This housing carries motor, sensor and gears in a splash-proof steering servo. Datum: centre of the base, x toward the output, z up, mm.

- Covers: upper 40.7 x 20, walls 1.3, from z 24.4, lower 40.33 x 19.63 up to z 3.2; 2 mm screws at x ±17.65, y ±7.3.
- Seals: an O-ring of 0.6 cord in each seam, its centre line 0.95 inside the 40.7 x 20 outline; the lower cover has its own groove.
- Motor: 17 across, 18 long, face z 21.2, x -10.3; boss 5; M1.6 screws y ±5; clocking hole 1.55 at x -16.3. Its pinion, 3.7 across, ends at z 24.3.
- Sensor: 9.6 square, face z 21.2, x 10.1; bush 4.4, shaft 3; screws y ±6.8.
- Board: top z 3.2; holes 1.3 at x -2.3, y ±5.6.
- Grommet: 5.6 x 3, +x end.
- Gear pins, 2 mm: x -1 in a 4.03 seat; x -10.45, foot z 26.1, inside a gear cup 7.6 across, z 24.6 to 28.6.
- First gear: 16 across, x -1, z 22.9 to 24.1.
- Bearing: bore 5, x 10.1, z 24.6 to 27.6, 215 N.

50,000 yearly.

The second pin stands almost over the motor pinion, so it cannot reach down to a floor. I put a hood over the pinion, open toward the first gear, and let its 4.1 mm nose hold the pin in a 1.98 mm press bore.

At 50,000 a year with this many seats, injection moulding in PA6-GF30 suits. A 1.3 mm deck divides the part. The long screw holes are cored from both ends with draft and meet halfway.

The bearing sits on a hollow 4.99 mm post that lets the sensor shaft through. At its shoulder the load gives 215 N x 1.6 mm / 10 mm³ = 34 MPa. A brace from wall to wall supports the post's foot. The shoulder is scooped so the first gear can be lowered 0.45 mm off its axis and slid under the hood.

A peg clocks the motor, two more locate the board, and lips on the upper rim locate the top cover.

The part in CadQuery (millimetres):

```python
"""Middle case."""

import math
import cadquery as cq

LENGTH = 40.7
WIDTH = 20
CORNER_R, DRAFT = 0.6, 0.5
LOWER_SEAM, UPPER_SEAM, SEAM_BREAK = 3.2, 24.4, 0.1
INNER_R = 0.4  # where a wall meets a floor inside
SCREW_X, SCREW_Y = 17.65, 7.3
SCREW_HOLE = 2.1
COLUMN_R = 1.9
SEAL_INSET = 0.95
SEAL_R = 1.2
GROOVE_W = 0.75
GROOVE_H = 0.45
UPPER_LIP_T = 0.9
UPPER_LIP_H = 1.9
LIP_PLAY = 0.05
BREAK, LEAD_IN = 0.15, 0.3
MESH_1 = dict(module=0.3, teeth=(10, 52), shift=(0.4, -0.4), face=1.2)
MESH_3 = dict(module=0.4, teeth=(10, 37), shift=(0.4, -0.275))
MESH_4 = dict(module=0.6, teeth=(10, 27), shift=(0.2, -0.2))


def centres(mesh):
    return mesh["module"] * (sum(mesh["teeth"]) / 2 + sum(mesh["shift"]))


OUTPUT_X = 10.1
MIDDLE_X = OUTPUT_X - centres(MESH_4)
OUTER_X = MIDDLE_X - centres(MESH_3)
MOTOR_X = MIDDLE_X - centres(MESH_1)
DECK_Z, DECK_T = 22.5, 1.3
DECK_UNDER = DECK_Z - DECK_T
PIN_D = 2
NOSE_BORE = PIN_D - 0.02
SEAT_D = 4
SEAT_L = 1.6
SEAT_BOSS_D = 6
SEAT_PROUD = 0.1
END_FLOAT = 0.1  # at each end of each gear, and of the output shaft
WHEEL_GAP = 0.5  # over the first wheel, which can float up by 0.2
WHEEL_2_CUP = (7.6, 4)
GEAR_1_Z = DECK_UNDER + SEAT_L + END_FLOAT
WHEEL_2_Z = GEAR_1_Z + MESH_1["face"] + WHEEL_GAP
OUTPUT_Z = WHEEL_2_Z
LOWER_BEARING = (5, 11, 3)
BEARING_PLAY = 0.01
TOP_WALL = 1.3
ROOM_R, ROOM_END, CRADLE_T, CRADLE_X, SEAT_FLOOR = 8.55, 18.85, 1.2, -5.3, 1
GEAR_1_ROOM, GEAR_1_WAY, GEAR_1_SHIFT = 8.2, 8.05, 0.45  # gear 1 is lowered this far off its axis, then slid under the hood
HOOD_D, HOOD_BORE, HOOD_T, NOSE_D, NOSE_DEPTH = 6.4, 4.5, 1.2, 4.1, 2.4
HOOD_CEILING, NOSE_TOP = WHEEL_2_Z, WHEEL_2_Z + WHEEL_2_CUP[1] - END_FLOAT
SHOULDER_D, PILOT_PLAY, BRACE_W, BRACE_TOP = 6.4, 0.02, 1.4, 24.2
SIDE_LIPS, END_LIPS = [(-15.4, -13.4), (4, 15.4)], [(1, -5, 5), (-1, 3, 5), (-1, -5, -3)]  # from and to, along the side or across that end
PEG_X = -2.3
PEG_Y = 5.6
PEG_D = 1.2
PEG_L = 1.3
PEG_BOSS_D = 2
MOTOR_BOSS = (5, 1.1)
MOTOR_SCREW_Y = 5
MOTOR_SCREW_HOLE = 1.8
MOTOR_KEY_R = 6
MOTOR_KEY_D = 1.5
MOTOR_KEY_L = 0.9
POT_H = 4.6
POT_BUSH = (4.4, 0.6)
POT_SHAFT_D = 3
POT_LUG_Y, POT_LUG_W, POT_LUG_T, POT_SCREW, POT_PILOT = 6.8, 3.2, 0.8, (1.7, 5), 1.4
POT_LUG_Z, POT_PILOT_L = DECK_UNDER - POT_H + POT_LUG_T, POT_SCREW[1] - POT_LUG_T + 0.5
GROMMET_W = 5.6
GROMMET_H = 3
GROMMET_SQUEEZE = 0.3
SCREW_PLACES = [(x * SCREW_X, y * SCREW_Y) for x in (1, -1) for y in (1, -1)]
PEG_PLACES = [(PEG_X, side * PEG_Y) for side in (1, -1)]


def tan(degrees):
    return math.tan(math.radians(degrees))


def lean(height):
    """How far a drafted wall moves over that height."""
    return height * tan(DRAFT)


def level(z):
    return cq.Workplane("XY", origin=(0, 0, z))


ROOM_H = DECK_UNDER - LOWER_SEAM
FOOT_ROOM = lean(ROOM_H)


def cones(z, places, bottom_r, top_r, height):
    """Upright cones that stand at that level."""
    points = [(x, y, z) for x, y in places]
    return cq.Workplane().pushPoints(points).eachpoint(cq.Solid.makeCone(bottom_r, top_r, height))


def rounded(length, width, r):
    return cq.Sketch().rect(length, width).vertices().fillet(r).reset()


def pegs(z, places, d, length):
    """Hang from that level, with a lead-in at the tip."""
    return level(z).pushPoints(places).circle(d / 2).extrude(-length).faces("<Z").edges().chamfer(LEAD_IN)


def motor_well():
    """What is cored from below for the motor and its pinion"""
    motor = [(MOTOR_X, 0)]
    # square corners beside the cradle wall; they start just past the well's widest point
    x0, x1 = MOTOR_X + 0.1, CRADLE_X + FOOT_ROOM
    corners = (
        level(LOWER_SEAM)
        .center((x0 + x1) / 2, 0)
        .rect(x1 - x0, 2 * (ROOM_R + FOOT_ROOM))
        .extrude(ROOM_H, taper=DRAFT)
        .faces(">Z")
        .edges("|X or >X")
        .fillet(INNER_R)
    )
    well = corners.union(cones(LOWER_SEAM, motor, ROOM_R + FOOT_ROOM, ROOM_R, ROOM_H))
    # motor: centring hole, pinion pocket and clocking peg
    pocket_h = HOOD_CEILING - DECK_UNDER
    return (
        well.union(level(DECK_UNDER).center(MOTOR_X, 0).circle(MOTOR_BOSS[0] / 2 + PILOT_PLAY).extrude(DECK_T))
        .union(cones(DECK_UNDER, motor, MOTOR_BOSS[0] / 2 + LEAD_IN, MOTOR_BOSS[0] / 2, LEAD_IN))
        .union(cones(DECK_UNDER, motor, HOOD_BORE / 2 + lean(pocket_h), HOOD_BORE / 2, pocket_h))
        .cut(pegs(DECK_UNDER, [(MOTOR_X - MOTOR_KEY_R, 0)], MOTOR_KEY_D, MOTOR_KEY_L))
    )


def board_room():
    """What is cored from below for the board and the sensor"""
    side, end = ROOM_R + FOOT_ROOM, ROOM_END + FOOT_ROOM
    column_x, column_y = SCREW_X - COLUMN_R, SCREW_Y - COLUMN_R
    output = [(OUTPUT_X, 0)]
    room = (
        level(LOWER_SEAM)
        .moveTo(MOTOR_X, -side)
        .lineTo(column_x, -side)
        .lineTo(column_x, -SCREW_Y)
        .tangentArcPoint((COLUMN_R, COLUMN_R))
        .lineTo(end, -column_y)
        .lineTo(end, column_y)
        .lineTo(SCREW_X, column_y)
        .tangentArcPoint((-COLUMN_R, COLUMN_R))
        .lineTo(column_x, side)
        .lineTo(MOTOR_X, side)
        .close()
        .extrude(ROOM_H, taper=DRAFT)
    )
    # the cradle wall closes the motor well and holds the board down
    cradle = cones(
        LOWER_SEAM, [(MOTOR_X, 0)], ROOM_R + CRADLE_T - FOOT_ROOM, ROOM_R + CRADLE_T, ROOM_H
    ).union(
        level(LOWER_SEAM)
        .center(CRADLE_X + CRADLE_T - FOOT_ROOM - LENGTH / 2, 0)
        .rect(LENGTH, WIDTH + 2)
        .extrude(ROOM_H, taper=-DRAFT)
    )
    room = room.cut(cradle).faces(">Z").edges().fillet(INNER_R)
    # a floor for the middle pin's seat, and ribs for the board's pegs
    room = room.cut(
        level(DECK_UNDER).center(MIDDLE_X, 0).circle(SEAT_BOSS_D / 2).extrude(-SEAT_FLOOR)
    ).cut(cones(LOWER_SEAM, PEG_PLACES, PEG_BOSS_D / 2, PEG_BOSS_D / 2 + FOOT_ROOM, ROOM_H))
    # potentiometer: screw bosses, pilot holes, bush seat and shaft hole
    post_h = OUTPUT_Z + LOWER_BEARING[2] - SEAT_PROUD - DECK_UNDER
    room = (
        room.cut(
            level(DECK_UNDER)
            .pushPoints([(OUTPUT_X, s * (POT_LUG_Y + POT_LUG_W / 2)) for s in (1, -1)])
            .slot2D(2 * POT_LUG_W + 0.4, POT_LUG_W + 0.4, 90)
            .extrude(POT_LUG_Z - DECK_UNDER, taper=DRAFT)
        )
        .union(
            cones(
                POT_LUG_Z,
                [(OUTPUT_X, POT_LUG_Y), (OUTPUT_X, -POT_LUG_Y)],
                POT_PILOT / 2,
                POT_PILOT / 2 - lean(POT_PILOT_L),
                POT_PILOT_L,
            )
        )
        .union(level(DECK_UNDER).center(OUTPUT_X, 0).circle(POT_BUSH[0] / 2 + PILOT_PLAY).extrude(POT_BUSH[1] + SEAT_PROUD))
        .union(cones(DECK_UNDER, output, POT_BUSH[0] / 2 + LEAD_IN, POT_BUSH[0] / 2, LEAD_IN))
        .union(cones(DECK_UNDER, output, POT_SHAFT_D / 2 + 0.1 + lean(post_h), POT_SHAFT_D / 2 + 0.1, post_h))
    )
    # notch for the grommet
    return room.union(
        level(LOWER_SEAM)
        .center(LENGTH / 2, 0)
        .rect(2 * (LENGTH / 2 - ROOM_END) + 1, GROMMET_W - GROMMET_SQUEEZE)
        .extrude(GROMMET_H - GROMMET_SQUEEZE)
    )


lip_x, lip_y = (size / 2 - TOP_WALL - LIP_PLAY - UPPER_LIP_T / 2 for size in (LENGTH, WIDTH))
waist = (LOWER_SEAM + UPPER_SEAM) / 2
case = (
    level(UPPER_SEAM)
    .placeSketch(rounded(LENGTH, WIDTH, CORNER_R))
    .extrude(LOWER_SEAM - UPPER_SEAM, taper=DRAFT)
    .faces("<Z or >Z")
    .edges()
    .chamfer(SEAM_BREAK)
)

# gear deck, seal groove and locating lips
columns = (
    level(DECK_Z)
    .rarray(2 * (SCREW_X + 2 * COLUMN_R), 2 * (SCREW_Y + 2 * COLUMN_R), 2, 2)
    .rect(6 * COLUMN_R, 6 * COLUMN_R)
    .extrude(UPPER_SEAM - DECK_Z)
    .edges("|Z")
    .fillet(COLUMN_R)
)
deck_room = (
    level(DECK_Z)
    .rect(2 * lip_x - UPPER_LIP_T, 2 * lip_y - UPPER_LIP_T)
    .extrude(UPPER_SEAM - DECK_Z)
    .cut(columns)
)
case = case.cut(deck_room).faces("|Z").faces(">Z[1]").edges().fillet(INNER_R)

seal_length, seal_width = LENGTH - 2 * SEAL_INSET, WIDTH - 2 * SEAL_INSET
groove = (
    level(UPPER_SEAM)
    .placeSketch(rounded(seal_length + GROOVE_W, seal_width + GROOVE_W, SEAL_R + GROOVE_W / 2))
    .extrude(-GROOVE_H)
    .cut(
        level(UPPER_SEAM)
        .placeSketch(rounded(seal_length - GROOVE_W, seal_width - GROOVE_W, SEAL_R - GROOVE_W / 2))
        .extrude(-GROOVE_H)
    )
)
case = case.cut(groove)

for x0, x1 in SIDE_LIPS:
    case = case.union(
        level(UPPER_SEAM)
        .pushPoints([((x0 + x1) / 2, lip_y), ((x0 + x1) / 2, -lip_y)])
        .rect(x1 - x0, UPPER_LIP_T)
        .extrude(UPPER_LIP_H, taper=2 * DRAFT)
    )
for end, y0, y1 in END_LIPS:
    case = case.union(
        level(UPPER_SEAM)
        .center(end * lip_x, (y0 + y1) / 2)
        .rect(UPPER_LIP_T, y1 - y0)
        .extrude(UPPER_LIP_H, taper=2 * DRAFT)
    )
case = (
    case.faces(">Z")
    .edges()
    .filter(lambda e: abs(e.Center().x) > lip_x + UPPER_LIP_T / 4 or abs(e.Center().y) > lip_y + UPPER_LIP_T / 4)
    .chamfer(LEAD_IN)
)

# hood over the motor pinion, opened toward gear 1; its nose carries the outer pin
hood_h = HOOD_CEILING + HOOD_T - DECK_Z
nose_h = NOSE_TOP - HOOD_CEILING
nose = cones(HOOD_CEILING, [(OUTER_X, 0)], NOSE_D / 2, NOSE_D / 2 - lean(nose_h), nose_h).cut(
    cones(HOOD_CEILING, [(MIDDLE_X + GEAR_1_SHIFT, 0)], GEAR_1_WAY, GEAR_1_WAY + lean(nose_h), nose_h)
)
case = (
    case.union(cones(DECK_Z, [(MOTOR_X, 0)], HOOD_D / 2 + lean(hood_h), HOOD_D / 2, hood_h))
    .cut(cones(DECK_Z, [(MIDDLE_X, 0)], GEAR_1_ROOM, GEAR_1_ROOM + lean(hood_h), hood_h))
    .union(nose)
    .cut(level(NOSE_TOP).center(OUTER_X, 0).circle(NOSE_BORE / 2).extrude(-NOSE_DEPTH))
    .cut(cones(NOSE_TOP - LEAD_IN, [(OUTER_X, 0)], NOSE_BORE / 2, NOSE_BORE / 2 + LEAD_IN, LEAD_IN))
)

# boss for the middle pin's seat
seat_top = DECK_UNDER + SEAT_L - SEAT_PROUD
case = (
    case.union(level(DECK_Z).center(MIDDLE_X, 0).circle(SEAT_BOSS_D / 2).extrude(seat_top - DECK_Z))
    .cut(level(DECK_UNDER).center(MIDDLE_X, 0).circle(SEAT_D / 2).extrude(seat_top - DECK_UNDER))
    .cut(cones(seat_top - LEAD_IN, [(MIDDLE_X, 0)], SEAT_D / 2, SEAT_D / 2 + BREAK, LEAD_IN))
)

# hollow post for the lower bearing; its shoulder has a scoop that lets gear 1 pass
post_r, post_top = (LOWER_BEARING[0] - BEARING_PLAY) / 2, OUTPUT_Z + LOWER_BEARING[2] - SEAT_PROUD
shoulder_h = OUTPUT_Z - END_FLOAT - DECK_Z
shoulder = (
    level(DECK_Z)
    .center(OUTPUT_X, 0)
    .circle(SHOULDER_D / 2)
    .extrude(shoulder_h)
    .cut(level(DECK_Z).center(MIDDLE_X + GEAR_1_SHIFT, 0).circle(GEAR_1_WAY).extrude(shoulder_h))
)
post = (
    level(DECK_Z)
    .center(OUTPUT_X, 0)
    .circle(post_r)
    .extrude(post_top - DECK_Z)
    .faces(">Z")
    .edges()
    .chamfer(LEAD_IN)
)
case = case.union(shoulder).union(post)

# a brace from wall to wall takes the tooth force off the post's foot
case = case.union(
    level(DECK_Z).center(OUTPUT_X, 0).rect(BRACE_W, 2 * lip_y).extrude(BRACE_TOP - DECK_Z, taper=DRAFT)
)
case = case.cut(board_room()).cut(motor_well()).union(pegs(LOWER_SEAM, PEG_PLACES, PEG_D, PEG_L))

# screw holes; the long ones are cored from both ends
mouth = SCREW_HOLE / 2 + lean(waist - LOWER_SEAM)
case = (
    case.cut(
        level(DECK_UNDER)
        .pushPoints([(MOTOR_X, MOTOR_SCREW_Y), (MOTOR_X, -MOTOR_SCREW_Y)])
        .circle(MOTOR_SCREW_HOLE / 2)
        .extrude(DECK_T)
    )
    .cut(cones(waist, SCREW_PLACES, SCREW_HOLE / 2, mouth, waist - LOWER_SEAM))
    .cut(cones(LOWER_SEAM, SCREW_PLACES, mouth, SCREW_HOLE / 2, waist - LOWER_SEAM))
)

result = case
```
